This cover closes a servo's gear room, holds the upper output bearing and two gear pins, and mounts the servo on its tray. Datum: middle of the servo's base, z up, x toward the lead.
- Case below: ends at z = 23.7, 39.6 x 19.6, with lips 0.6 high set 0.9 in from the edge, on both long sides and the lead end.
- Screws: four of 2 mm on 34.8 x 14.8, thread-forming, tips at z = 29.2.
- Bearing 6 x 10 x 2.5: x = 9.6, underside z = 34.2, 90 N sideways. The shaft passes out above.
- Pins of 1.5: x = -1.6, top z = 35, about 125 N; x = -10.6, top z = 35.35, about 50 N.
- Gears reach z = 33.45. They are 16.6 wide at x = 9.6, up to z = 30; 14.7 at x = -1.6; and 15.1 at x = -10.6, up to z = 24.35, with at most 8.8 above that. The one at x = -1.6 has a recess 10.6 wide and 2 deep in its top.
- Grommets: 4.4 holes on 49.4 x 9.8, flange 2.2 thick from z = 26.3, pushed in from the ends.
- A label of 10.2 x 15.8 needs a flat place.

Track dust and knocks. 100,000 a year.

The bearing and the ears belong in one moulding, so that the upper bearing's load doesn't cross a seam. PA6-GF30 with 1.2 mm walls is stiff enough and moulds well at 100,000 a year.

The bearing seat is 9.98 mm, a 0.02 mm press, with a shoulder above and a raised boss round it. The roof falls toward the motor end. At x = -10.6 the slope alone would lie at z = 33.5, below the pin's top, so a level hood stands there. It also gives the label its flat recess.

The middle pin's socket reaches down into the gear's recess, to z = 31.6, which shortens the pin's free length. Four gussets brace it, and 1 mm ribs tie both sockets to the walls and the bearing seat.

Each ear hole opens to the tip through a 2.4 mm slot for the grommet, and a rib 0.8 mm high stiffens the ear. The 1.7 mm pilot holes give the screws about 5 mm of thread.

CAD program (CadQuery, mm):

```python
"""Top case."""

import math
import cadquery as cq

LENGTH, WIDTH, HEIGHT = 40, 20, 38
DRAFT = 0.5
WALL = 1.2
UPPER_SEAM = 23.7
SEAM_BREAK = 0.15
UPPER_LENGTH, UPPER_WIDTH, UPPER_CORNER_R = 39.6, 19.6, 1.2  # the outline at the upper seam
PLAY, END_PLAY, RUN_CLEAR = 0.1, 0.2, 0.3  # in a seat, along a shaft, and between what passes in motion
LIP_HEIGHT = 0.6
RIM = 0.8  # what the top case keeps outside the lips
LIP_LENGTH, END_LIP_LENGTH = 30.6, 10.6  # between the corner posts
LEAD_IN = 0.3
SCREW_PITCH_X, SCREW_PITCH_Y = 34.8, 14.8
SCREW_HOLE_D = 2.4
SCREW_PILOT_D = 1.7
SCREW_PILOT_DEPTH = 6.3
POST_R = 2
ROOM_R = 0.5
ROOT_R = 0.3
POST_CORE_D, POST_CORE_DEPTH = 1.4, 9.4  # cores the tall posts at the lead end
EAR_SPAN, EAR_WIDTH, EAR_Z, EAR_T, EAR_R = 54.4, 18, 26.3, 2.2, 1.5
MOUNT_PITCH_X, MOUNT_PITCH_Y, MOUNT_D, MOUNT_SLOT = 49.4, 9.8, 4.4, 2.4
EAR_RIB_SPAN, EAR_RIB_W, EAR_RIB_H, EAR_RIB_R = 49.4, 1.6, 0.8, 0.2
ROOF_Z, SHOULDER_R = 36, 1
SLOPE_X, SLOPE_ANGLE = -0.8, 14.5  # the roof falls from here toward the motor end
BEVEL_X = 16.8  # 45 degrees at the lead end
HOOD_WIDTH, HOOD_X, HOOD_CREST_X, HOOD_ANGLE, HOOD_R = 17.3, -1.4, -13.6, 52, 0.4
HOOD_DROP, HOOD_TOE_LENGTH, HOOD_TOE_ANGLE, HOOD_TOE_R = 3.6, 2.5, 28, 2  # the bevel blends into the slope
GROOVE_W, GROOVE_DEPTH = 1.4, 0.4
PAD_X, PAD_R = -0.9, 1.7
BOSS_FOOT_D, BOSS_TOP_D, BOSS_R, BOSS_BLEND = 13.8, 12, 0.5, 0.4
DISH_D, DISH_DEPTH = 9.6, 0.1
LABEL_X = -7.6
LABEL_LENGTH = 10.2
LABEL_WIDTH = 15.8
LABEL_T = 0.1
LABEL_PLAY = 0.1
STAGE_1 = (0.3, 10, 50)  # module, pinion, wheel
STAGE_4 = (0.7, 10, 22)


def centre_distance(module, pinion, wheel):
    return module * (pinion + wheel) / 2


OUTPUT_X = 9.6
MIDDLE_X = OUTPUT_X - centre_distance(*STAGE_4)
MOTOR_X = MIDDLE_X - centre_distance(*STAGE_1)
DECK_Z = 21  # its upper face
THRUST_PAD_H = 0.2
SOCKET_D = 3.1
PIN_D = 1.5
PIN_LEAD_IN = 0.4
MIDDLE_PIN_TOP = 35
COWL_PIN_TOP = 35.35
PIN_END_PLAY = 0.05
ROOF_SOCKET_D, ROOF_RIB_T, GUSSET_R, GROOVE_BACKING = 4.4, 1, 4.8, 1  # ribs tie both sockets to the walls and the bearing seat
FIRST_FACE, SECOND_FACE, THIRD_FACE, OUTPUT_FACE = 1, 1.9, 3.2, 5.4
GEAR_GAP, GEAR_END_PLAY = 0.25, 0.15  # between wheels that overlap, and under the roof
FIRST_Z = DECK_Z + THRUST_PAD_H
SECOND_Z = FIRST_Z + FIRST_FACE + GEAR_GAP
THIRD_Z = SECOND_Z + SECOND_FACE + GEAR_GAP
THIRD_PINION_FACE = OUTPUT_FACE + GEAR_GAP
TRAIN_TOP = THIRD_Z + THIRD_PINION_FACE + THIRD_FACE
THIRD_RECESS = 2
BEARING_D = 10
BEARING_W = 2.5
BEARING_Z = 34.2
BEARING_PRESS = 0.02
BEARING_RELIEF_D, BEARING_RELIEF, BEARING_BOSS_D = 8.6, 0.2, 12.4
SEAT_D = BEARING_D - BEARING_PRESS
SHAFT_HOLE_D = 6.3


def tan(degrees):
    return math.tan(math.radians(degrees))


def level(z, x=0):
    return cq.Workplane("XY", origin=(x, 0, z))


def from_below(x, y, z):
    """A place that faces downward."""
    return cq.Workplane(cq.Plane((x, y, z), (1, 0, 0), (0, 0, -1)))


def rounded(length, width, radius):
    """A rectangle with rounded corners."""
    return cq.Sketch().rect(length, width).vertices().fillet(radius).reset()


SCREWS = [(i * SCREW_PITCH_X / 2, j * SCREW_PITCH_Y / 2) for i in (-1, 1) for j in (-1, 1)]


def roof_profile(inset):
    """The top case from the side, without hood and boss; inset gives the inner face."""
    top, reach = ROOF_Z - inset, LENGTH / 2 + 1
    slope_x, bevel_x = SLOPE_X + inset * tan(SLOPE_ANGLE / 2), BEVEL_X - inset * tan(45 / 2)
    points = [(-reach, DECK_Z), (reach, DECK_Z), (reach, top - (reach - bevel_x)), (bevel_x, top), (slope_x, top),
              (-reach, top - (reach + slope_x) * tan(SLOPE_ANGLE))]
    return cq.Workplane("XZ").polyline(points).close().extrude(WIDTH, both=True)


def hood_sides(width, z):
    """The space between the drafted sides of the hood, which has this width at that height."""
    low = width / 2 + (z - DECK_Z) * tan(2 * DRAFT)
    high = width / 2 + (z - HEIGHT) * tan(2 * DRAFT)
    points = [(-low, DECK_Z), (low, DECK_Z), (high, HEIGHT), (-high, HEIGHT)]
    return cq.Workplane("YZ").polyline(points).close().extrude(LENGTH, both=True)


ceiling = ROOF_Z - WALL

# Walls, roof and rounded shoulders
outline = rounded(UPPER_LENGTH, UPPER_WIDTH, UPPER_CORNER_R)
case = (
    level(EAR_Z).placeSketch(outline).extrude(HEIGHT - EAR_Z, taper=DRAFT)
    .intersect(roof_profile(0))
    .faces().filter(lambda f: f.normalAt().z > 0.5)
    .edges().filter(lambda e: abs(e.Center().y) > 1 or abs(e.Center().x) > BEVEL_X + 1)
    .fillet(SHOULDER_R)
    .union(level(UPPER_SEAM).placeSketch(outline).extrude(EAR_Z - UPPER_SEAM))
    .faces("<Z").edges().chamfer(SEAM_BREAK)
)

# Hood over the upper gears
toe = (HOOD_CREST_X - HOOD_DROP / tan(HOOD_ANGLE), ROOF_Z - HOOD_DROP)
sunk = (toe[0] - HOOD_TOE_LENGTH, toe[1] - HOOD_TOE_LENGTH * tan(HOOD_TOE_ANGLE))
hood = (
    cq.Workplane("XZ")
    .polyline([(HOOD_X, EAR_Z), (HOOD_X, ROOF_Z), (HOOD_CREST_X, ROOF_Z), toe, sunk, (sunk[0], EAR_Z)]).close()
    .extrude(WIDTH, both=True)
    .edges(cq.selectors.NearestToPointSelector((toe[0], 0, toe[1]))).fillet(HOOD_TOE_R)
    .edges(cq.selectors.NearestToPointSelector((HOOD_CREST_X, 0, ROOF_Z))).fillet(2 * HOOD_R)
    .intersect(hood_sides(HOOD_WIDTH, ROOF_Z))
    .faces().filter(lambda f: f.normalAt().z > 0.3)
    .edges().filter(lambda e: abs(e.Center().y) > 1)
    .fillet(HOOD_R)
)
case = case.union(hood)
along_slope = (
    case.edges("%LINE")
    .filter(lambda e: abs(abs(e.tangentAt(0).z) - math.sin(math.radians(SLOPE_ANGLE))) < 0.001)
    .filter(lambda e: HOOD_CREST_X < e.Center().x < HOOD_X)
)
case = along_slope.sort(lambda e: abs(e.Center().y))[:2].fillet(ROOT_R)

# Groove, pad and label recess
groove_z = ROOF_Z - GROOVE_DEPTH
groove = (
    level(groove_z, PAD_X).circle(PAD_R + GROOVE_W).extrude(2 * GROOVE_DEPTH)
    .intersect(level(groove_z, HOOD_X + LENGTH / 2).rect(LENGTH, WIDTH).extrude(2 * GROOVE_DEPTH))
    .union(level(groove_z, HOOD_X + GROOVE_W / 2).rect(GROOVE_W, WIDTH).extrude(2 * GROOVE_DEPTH))
)
case = (
    case.cut(groove)
    .union(level(ROOF_Z - 2 * GROOVE_DEPTH, PAD_X).circle(PAD_R).extrude(2 * GROOVE_DEPTH))
    .cut(level(ROOF_Z - LABEL_T, LABEL_X)
         .rect(LABEL_LENGTH + 2 * LABEL_PLAY, LABEL_WIDTH + 2 * LABEL_PLAY).extrude(LABEL_T))
)

# Output boss
case = (
    case.union(cq.Solid.makeCone(BOSS_FOOT_D / 2, BOSS_TOP_D / 2, HEIGHT - ROOF_Z, cq.Vector(OUTPUT_X, 0, ROOF_Z)))
    .faces(">Z").edges().fillet(BOSS_R)
    .edges("%CIRCLE")
    .filter(lambda e: abs(e.Center().z - ROOF_Z) < 0.001 and abs(e.radius() - BOSS_FOOT_D / 2) < 0.001)
    .fillet(BOSS_BLEND)
    .cut(level(HEIGHT - DISH_DEPTH, OUTPUT_X).circle(DISH_D / 2).extrude(DISH_DEPTH))
)

# Ears and their ribs
ears = (
    rounded(EAR_SPAN, EAR_WIDTH, EAR_R)
    .rarray(MOUNT_PITCH_X, MOUNT_PITCH_Y, 2, 2).circle(MOUNT_D / 2, mode="s").reset()
    .rarray(EAR_SPAN, MOUNT_PITCH_Y, 2, 2).rect(EAR_SPAN - MOUNT_PITCH_X, MOUNT_SLOT, mode="s").reset()
)
rib = (
    level(EAR_Z + EAR_T).slot2D(EAR_RIB_SPAN, EAR_RIB_W).extrude(EAR_RIB_H, taper=4 * DRAFT)
    .faces(">Z").edges().fillet(EAR_RIB_R)
)
case = (
    case.union(level(EAR_Z).placeSketch(ears).extrude(EAR_T))
    .edges()
    .filter(lambda e: abs(e.Center().z - EAR_Z - EAR_T) < 0.01 and abs(e.Center().x) < UPPER_LENGTH / 2)
    .fillet(ROOT_R)
    .union(rib)
)

# Gear room, less its four corner posts; it narrows away from its mouth
room_length, room_width = UPPER_LENGTH - 2 * WALL, UPPER_WIDTH - 2 * WALL
post_corner = cq.Vector(SCREW_PITCH_X / 2 - POST_R + PLAY, SCREW_PITCH_Y / 2 - POST_R + PLAY, 1)
room_outline = (
    cq.Sketch().rect(room_length, room_width)
    .rarray(SCREW_PITCH_X + 2 * POST_R, SCREW_PITCH_Y + 2 * POST_R, 2, 2)
    .rect(4 * POST_R, 4 * POST_R, mode="s").reset()
    .vertices(cq.selectors.BoxSelector((-post_corner).toTuple(), post_corner.toTuple())).fillet(POST_R).reset()
)
room = (
    level(UPPER_SEAM).placeSketch(room_outline).extrude(ROOF_Z - UPPER_SEAM, taper=DRAFT)
    .edges().filter(lambda e: abs(e.tangentAt(0).z) > 0.9)
    .filter(lambda e: abs(e.Center().x) > room_length / 2 - 0.2 or abs(e.Center().y) > room_width / 2 - 0.2)
    .fillet(ROOM_R)
    .intersect(roof_profile(WALL))
)
crest = HOOD_CREST_X + WALL * tan(HOOD_ANGLE / 2)
low = ceiling - HOOD_DROP - WALL / 2
foot = crest - (ceiling - low) / tan(HOOD_ANGLE)
hood_room = (
    cq.Workplane("XZ")
    .polyline([(0, EAR_Z), (0, ceiling), (crest, ceiling), (foot, low), (foot + 1, EAR_Z)]).close()
    .extrude(WIDTH, both=True)
    .intersect(hood_sides(HOOD_WIDTH - 2 * WALL + 2 * PLAY, ceiling))
    .cut(level(0).pushPoints(SCREWS).circle(POST_R + PLAY).extrude(HEIGHT))
)
lip_room = (
    level(UPPER_SEAM).rect(LIP_LENGTH + 2 * PLAY, UPPER_WIDTH - 2 * RIM).extrude(LIP_HEIGHT + END_PLAY)
    .union(level(UPPER_SEAM, (UPPER_LENGTH / 2 - RIM) / 2)
           .rect(UPPER_LENGTH / 2 - RIM, END_LIP_LENGTH + 2 * PLAY).extrude(LIP_HEIGHT + END_PLAY))
)
case = case.cut(room).cut(hood_room).cut(lip_room)

# Backing under the groove, and ribs that tie the pin sockets to the walls and the bearing seat
backing_z = ceiling - GROOVE_DEPTH
backing = (
    level(backing_z, PAD_X).circle(PAD_R + GROOVE_W + GROOVE_BACKING).extrude(GROOVE_DEPTH)
    .union(level(backing_z, HOOD_X + GROOVE_W / 2)
           .rect(GROOVE_W + 2 * GROOVE_BACKING, UPPER_WIDTH - WALL).extrude(GROOVE_DEPTH))
)
rib_z = TRAIN_TOP + RUN_CLEAR
rib_h = ceiling - rib_z
tie_length = OUTPUT_X - MOTOR_X - SEAT_D / 2 - 2 * LEAD_IN
ribs = (
    level(rib_z, MIDDLE_X).rect(ROOF_RIB_T, UPPER_WIDTH - WALL).extrude(rib_h)
    .union(level(rib_z, MOTOR_X + tie_length / 2).rect(tie_length, ROOF_RIB_T).extrude(rib_h))
    .union(level(rib_z, MOTOR_X).rect(ROOF_RIB_T, HOOD_WIDTH - WALL).extrude(rib_h))
    .union(level(rib_z, MOTOR_X).circle(ROOF_SOCKET_D / 2).extrude(rib_h))
)
case = case.union(backing).union(ribs)

# Sockets for the gear pins; the middle one reaches into the third gear and has four gussets
middle_z, cowl_z = TRAIN_TOP - THIRD_RECESS + GEAR_END_PLAY, TRAIN_TOP + GEAR_END_PLAY
gussets = (
    level(middle_z, MIDDLE_X).rect(WIDTH, ROOF_RIB_T).extrude(rib_z - middle_z)
    .union(level(middle_z, MIDDLE_X).rect(ROOF_RIB_T, WIDTH).extrude(rib_z - middle_z))
    .intersect(cq.Workplane(obj=cq.Solid.makeCone(
        ROOF_SOCKET_D / 2 - LEAD_IN, GUSSET_R, rib_z - middle_z, cq.Vector(MIDDLE_X, 0, middle_z))))
)
case = (
    case.union(gussets)
    .union(level(middle_z, MIDDLE_X).circle(ROOF_SOCKET_D / 2).extrude(ceiling - middle_z))
    .union(cq.Solid.makeCone(ROOF_SOCKET_D / 2, ROOF_SOCKET_D / 2 + ROOM_R, ROOM_R,
                             cq.Vector(MIDDLE_X, 0, ceiling - GROOVE_DEPTH - ROOM_R)))
    .union(level(cowl_z, MOTOR_X).circle(SOCKET_D / 2).extrude(rib_z - cowl_z))
)
for x, z, pin_top, lead_in in (MIDDLE_X, middle_z, MIDDLE_PIN_TOP, PIN_LEAD_IN), (MOTOR_X, cowl_z, COWL_PIN_TOP, LEAD_IN):
    case = case.copyWorkplane(from_below(x, 0, z)).cskHole(PIN_D, PIN_D + 2 * lead_in, 90, pin_top + PIN_END_PLAY - z)

# Bearing seat
seat = from_below(OUTPUT_X, 0, BEARING_Z)
case = (
    case.union(level(BEARING_Z, OUTPUT_X).circle(BEARING_BOSS_D / 2).extrude(ceiling - BEARING_Z))
    .copyWorkplane(seat).cskHole(SEAT_D, SEAT_D + 2 * LEAD_IN, 90, BEARING_W)
    .copyWorkplane(seat).hole(BEARING_RELIEF_D, BEARING_W + BEARING_RELIEF)
    .copyWorkplane(seat).hole(SHAFT_HOLE_D, HEIGHT - BEARING_Z)
)

# Pilot holes for the case screws
case = (
    case.copyWorkplane(from_below(0, 0, UPPER_SEAM)).pushPoints(SCREWS)
    .cskHole(SCREW_PILOT_D, SCREW_HOLE_D, 90, SCREW_PILOT_DEPTH)
)
for x, y in SCREWS:
    if x > 0:
        case = case.cut(cq.Solid.makeCone(
            (SCREW_PILOT_D - PLAY) / 2, POST_CORE_D / 2, POST_CORE_DEPTH, cq.Vector(x, y, UPPER_SEAM)))

result = case
```
